- Purpose: terminal for the single data wire of an alternator regulator; M5 ring terminal and nut.
- Heights in mm from the top face of a 0.6 mm steel strip, which has a 3.3 mm hole on the stud's axis. The stud must make lasting electrical contact with this strip.
- A plastic boss, 13.4 mm across with a 1 mm chamfer at its top, is moulded round the stud up to height 15.4.
- The ring terminal seats at height 16.3, with at least 11 mm of stud above it.
- The nut is tightened to 3 N m; the stud must not turn in the plastic.
- A tug on the wire gives 100 N, along the axis or sideways at the tip.
- Under the strip, 2.7 mm of plastic is available.
- Salt water and -40 to 100 °C air.
- 200,000 a year.

A turned part would waste much of its bar at this volume, so the stud is cold headed from C10C, thread rolled and zinc plated. It rises 12.2 mm above its seat, with a 3.8 mm pilot that guides the nut. A sideways 100 N at the tip bends the thread root, about 4.0 mm across, to 190 MPa.

The seat is a flange 11 mm across and 0.9 mm thick, resting on the boss. Below it a hexagon, 7 mm across flats and 8 mm long, takes the torque. Spread over six half-faces, 3 N m presses the plastic with about 31 MPa, and at least 1.6 mm of wall remains outside the corners, at the boss's chamfer.

Nothing on the stud hooks into the plastic along the axis, so the pull goes to the strip. A 6 mm shank stands on it, and the tail is riveted underneath to a head 4.6 mm across and 0.5 mm thick. At 100 N that head shears at 19 MPa. The rivet is also the electrical joint.

CAD program (CadQuery, mm):

```python
"""Stud, as riveted to the strip. The strip's top face, from which the brief measures heights, is at z = 18.1."""

import math
import cadquery as cq

PARTING = 17.5
BOSS_TOP = 33.5
THREAD_D = 5
STUD_TIP = 46.6
PILOT_D = 3.8
PILOT_L = 1.7
COLLAR_D = 11
COLLAR_T = 0.9
STUD_EDGE = 0.3
FOOT_AF = 7
FOOT_L = 8
SHANK_D = 6
TAIL_D = 3.2
RIVET_HOLE = 3.3
RIVET_D = 4.6
RIVET_H = 0.5
STRIP = 0.6
TRACK_TOP = PARTING + STRIP


def stud_profile(riveted):
    """Half section of the stud, from its tail to its tip."""
    collar, pilot, head = BOSS_TOP + COLLAR_T, STUD_TIP - PILOT_L, PARTING - RIVET_H
    end = TRACK_TOP - (RIVET_H * RIVET_D ** 2 + STRIP * RIVET_HOLE ** 2) / TAIL_D ** 2
    rivet = [(0, head), (RIVET_D / 2, head), (RIVET_D / 2, PARTING), (RIVET_HOLE / 2, PARTING), (RIVET_HOLE / 2, TRACK_TOP)]
    tail = [(0, end), (TAIL_D / 2, end), (TAIL_D / 2, TRACK_TOP)]
    return (rivet if riveted else tail) + [
        (SHANK_D / 2, TRACK_TOP), (SHANK_D / 2, BOSS_TOP), (COLLAR_D / 2, BOSS_TOP), (COLLAR_D / 2, collar - STUD_EDGE),
        (COLLAR_D / 2 - STUD_EDGE, collar), (THREAD_D / 2, collar), (THREAD_D / 2, pilot - (THREAD_D - PILOT_D) / 2),
        (PILOT_D / 2, pilot), (PILOT_D / 2, STUD_TIP - STUD_EDGE), (PILOT_D / 2 - STUD_EDGE, STUD_TIP), (0, STUD_TIP)]


def make_stud(riveted=True):
    stud = cq.Workplane("XZ").polyline(stud_profile(riveted)).close().revolve(360, (0, 0, 0), (0, 1, 0))
    foot = (  # takes the nut's torque
        cq.Workplane("XY", origin=(0, 0, BOSS_TOP))
        .polygon(6, FOOT_AF / math.cos(math.pi / 6))
        .extrude(-FOOT_L)
    )
    return stud.union(foot)


result = make_stud()
```
